Please design the beam that carries the ends of two cross members at the top of a robot's frame. We need 40 a year.

Datum: the beam's middle. The posts' inner faces stand 1,530 mm apart, and an 8 mm end plate, 100 mm wide, goes between each post and the beam. The cross members meet the inner side at 187 mm left and right. Each has an end plate 110 mm high and 220 mm long, with six M10 screws: two columns 90 mm either side of its centre, at heights 0 and ±37 mm. Behind each joint, inside the beam, lies a 12 mm nut plate, 100 mm high and 206 mm long, which must be fixed before assembly.

Braces 80 mm square come up at 45° and meet the underside 229 mm from the middle. A guard holder takes one M8 screw at the middle of the underside. Each cross member, with its own weight, puts about 300 N on the beam. Dry indoor air.

The beam has to be stiff, hollow for the nut plates and flat where the cross members bolt on. Box tube in S235 gives all three from a saw cut, and it welds well. I take the stock size of 150 x 100 x 4 mm. The corners have a radius of 8 mm, so the side has 134 mm of flat height for the 110 mm end plates. A side 130 mm high would still have 114 mm, but 130 x 100 mm is not a usual stock size, and 61 m a year is too little to have it rolled.

The braces' 229 mm suits a beam 130 mm high. With the middle at the same height, the underside of this one lies 10 mm lower. I therefore ask the braces' designer to cut them 14 mm shorter, so that they meet it 239 mm from the middle. The guard holder sits 10 mm lower too, and its designer must allow for that.

The length is 1,530 - 2 x 8 = 1,514 mm. With 300 N at each cross member and no help from the braces, the beam sags about 0.03 mm.

The inner wall is drilled for the joints: twelve 11 mm holes for the M10 screws, and four 12 mm holes, 20 mm either side of each joint's centre, for plug welds to the nut plates. The end plates cover these welds, so they must be ground flush with the wall. The M8 guard thread is tapped straight into the 4 mm lower wall. That is about three turns, enough for a light holder but not for lifting. Powder coat protects the steel.

CAD program (CadQuery, mm):

```python
"""Carrier beam."""

import cadquery as cq

FRAME = 1750  # square, over the posts
POST, WALL, CORNER = 110, 4, 8
BEAM_W = 100
BEAM_H = 150  # stock tube, 150 x 100 x 4
CROSS_X = 187
PLATE_T = 8
PLUG_D = 12
PLUG_AT = 20
CROSS_JOINT = (110, 37, 180)
GUARD_M = 8
SPAN = FRAME - 2 * POST
BEAM_L = SPAN - 2 * PLATE_T
CLEAR = {3: 3.4, 4: 4.5, 5: 5.5, 6: 6.6, 8: 9, 10: 11, 12: 13.5}  # clearance holes


def bolts(joint):
    _, pitch, rows = joint
    return [(i * pitch, j * rows / 2) for j in (-1, 1) for i in (0, -1, 1)]


BEAM_HOLES = [(s * CROSS_X + y, x, CLEAR[10]) for s in (-1, 1) for x, y in bolts(CROSS_JOINT)] + [(s * CROSS_X + k * PLUG_AT, 0, PLUG_D) for s in (-1, 1) for k in (-1, 1)]


def box_tube(w, h, wall, r, length):
    bore = cq.Workplane().box(length, w - 2 * wall, h - 2 * wall).edges("|X").fillet(r - wall)
    return cq.Workplane().box(length, w, h).edges("|X").fillet(r).cut(bore)


def make_side_beam():
    guard_hole = cq.Workplane("XY").circle(GUARD_M / 2).extrude(-BEAM_H)
    return box_tube(BEAM_W, BEAM_H, WALL, CORNER, BEAM_L).cut(guard_hole)


holes = cq.Workplane("XZ", origin=(0, BEAM_W / 2, 0))
for x, z, d in BEAM_HOLES:
    holes = holes.moveTo(x, z).circle(d / 2)

result = make_side_beam().cut(holes.extrude(WALL))
```
